The arm of a surgical robot stands on this carriage, which rides on four rail blocks with 35 × 35 M6 patterns, centred at ±46 along and ±85 across. Heights count from the blocks' tops. Two legs, 5 mm thick with inner faces 110 mm apart and feet at 42.5, come down through a cover that leaves 69 mm of height; each has holes for M5 countersunk screws at ±22 and ±52 and level slots for 5 mm dowels at ±37, all 52 up and about a line 2 mm behind centre. The nut's carrier bolts on 90 mm behind centre with M6 at ±48/20 and ±22/34. Under the path stand the screw, its motor and supports, up to 70 mm wide and 24 high. Cable-chain brackets need M4 threads 56 ahead/19 up, ±109 across. The arm tips it sideways with 152 Nm. Thirty are needed yearly.

To keep the stroke long, the carriage has to pass over the screw's motor. A channel 76 mm wide and 26 deep along the underside clears it by 3 mm at each side and 2 mm above. The rest is a block of 6061, 180 × 218 × 42 mm, milled because blocks, legs and nut all need true faces to each other.

The legs cannot be bolted from above, under the cover. Two ribs, 20 mm thick and 20 high, stand between them instead, and the screws come in from the sides. The tipping moment puts 152 / 0.11 = 1.4 kN into each leg. Two 5 mm dowels a side can carry that at 35 MPa in shear, and as they sit in level slots they set only the height.

The sixteen block screws are sunk 14 mm into the top, so 28 mm of metal lies under each head. The top stops 0.5 mm short of the legs' feet, so the legs never bottom out.

CAD program (CadQuery, mm):

```python
"""Carriage, drawn in its place on the cart: x runs rearward and z up from the floor. The blocks' tops lie at z = 800 and the carriage's centre at x = 588. The legs' own sizes count from PEDESTAL, on the arm's shoulder axis."""

import math
import cadquery as cq

PITCH = {4: 0.7, 5: 0.8, 6: 1}  # ISO metric coarse
CLEARANCE = {6: 6.6}
COUNTERBORE = {6: 11}

SHOULDER_Z = 1076
PEDESTAL_X = 458
CLIP = 12
CLIP_TAB = 2
TOWER_R = 60
SIDE_PLATE = (52, 212)
SIDE_PLATE_THICK = 5
LEG_X = PEDESTAL_X + sum(SIDE_PLATE) / 2
LEG_Y = TOWER_R - SIDE_PLATE_THICK
LEG_FOOT = -234
LEG_ROW = SHOULDER_Z - 224
LEG_SCREW_X = (22, 52)
LEG_SLOT_X = 37
LEG_DOWEL = 5
BED_Z = 760
BRACKET_THICK = 5
RAIL_Y = 85
BLOCK_HOLES = 35
BLOCK_X = (542, 634)
CARRIAGE_X, CARRIAGE_HALF, CARRIAGE_Z, CHANNEL, RIB = (498, 678), 109, (800, SHOULDER_Z + LEG_FOOT), (38, 826), (20, 862)
CHAIN_R = 30
CHAIN_X = 532
CHAIN_Z = BED_Z + BRACKET_THICK + CLIP / 2 + 2 * CHAIN_R
NUT_BLOCK = 20


def tap(seats, points, d, length, grip):
    """Blind tapped holes for a set of screws: grip is what they pass before their thread, at their heads' seats."""
    pitch = PITCH[d]
    end = math.ceil(length + 1.5 * pitch)
    thread = seats.workplane(offset=-grip).pushPoints(points).circle(d / 2).extrude(grip - end)
    drill = round(d - pitch + 0.001, 1)
    tip = seats.workplane(offset=-end).pushPoints(points).circle(drill / 2).extrude(-2 * pitch)
    return thread.union(tip)


(x0, x1), (z0, z1), (half, roof), (wide, top) = CARRIAGE_X, CARRIAGE_Z, CHANNEL, RIB

# Plate with its channel below and two ribs above
profile = [
    (half, roof),
    (half, z0),
    (CARRIAGE_HALF, z0),
    (CARRIAGE_HALF, z1),
    (LEG_Y, z1),
    (LEG_Y, top),
    (LEG_Y - wide, top),
    (LEG_Y - wide, z1),
]
carriage = (
    cq.Workplane("YZ", origin=(x0, 0, 0))
    .polyline(profile + [(-y, z) for y, z in reversed(profile)])
    .close()
    .extrude(x1 - x0)
)

# Counterbored holes for the rail blocks' screws
block_screws = [
    (x + a * BLOCK_HOLES / 2, side * (RAIL_Y + b * BLOCK_HOLES / 2))
    for x in BLOCK_X
    for a in (-1, 1)
    for b in (-1, 1)
    for side in (-1, 1)
]
carriage = (
    carriage.copyWorkplane(cq.Workplane("XY", origin=(0, 0, z1)))
    .pushPoints(block_screws)
    .cboreHole(CLEARANCE[6], COUNTERBORE[6], z1 - z0 - 28)
)

# Holes of one side, each with its twin across the middle plane
leg_screws = tap(
    cq.Workplane("XZ", origin=(0, -TOWER_R, 0)),
    [(LEG_X + k * x, LEG_ROW) for k in (-1, 1) for x in LEG_SCREW_X],
    5, 16, SIDE_PLATE_THICK,
)
leg_dowels = (
    cq.Workplane("XZ", origin=(0, -LEG_Y, 0))
    .pushPoints([(LEG_X + k * LEG_SLOT_X, LEG_ROW) for k in (-1, 1)])
    .circle(LEG_DOWEL / 2)
    .extrude(-6)
)
nut_block_screws = tap(
    cq.Workplane("YZ", origin=(x1 + NUT_BLOCK, 0, 0)),
    [(-48, 820), (-22, 834)],
    6, 30, NUT_BLOCK,
)
chain_screws = tap(
    cq.Workplane("XZ", origin=(0, -CARRIAGE_HALF - CLIP_TAB, 0)),
    [(CHAIN_X, CHAIN_Z - CLIP)],
    4, 8, CLIP_TAB,
)
for holes in (leg_screws, leg_dowels, nut_block_screws, chain_screws):
    carriage = carriage.cut(holes).cut(holes.mirror("XZ"))

result = carriage
```
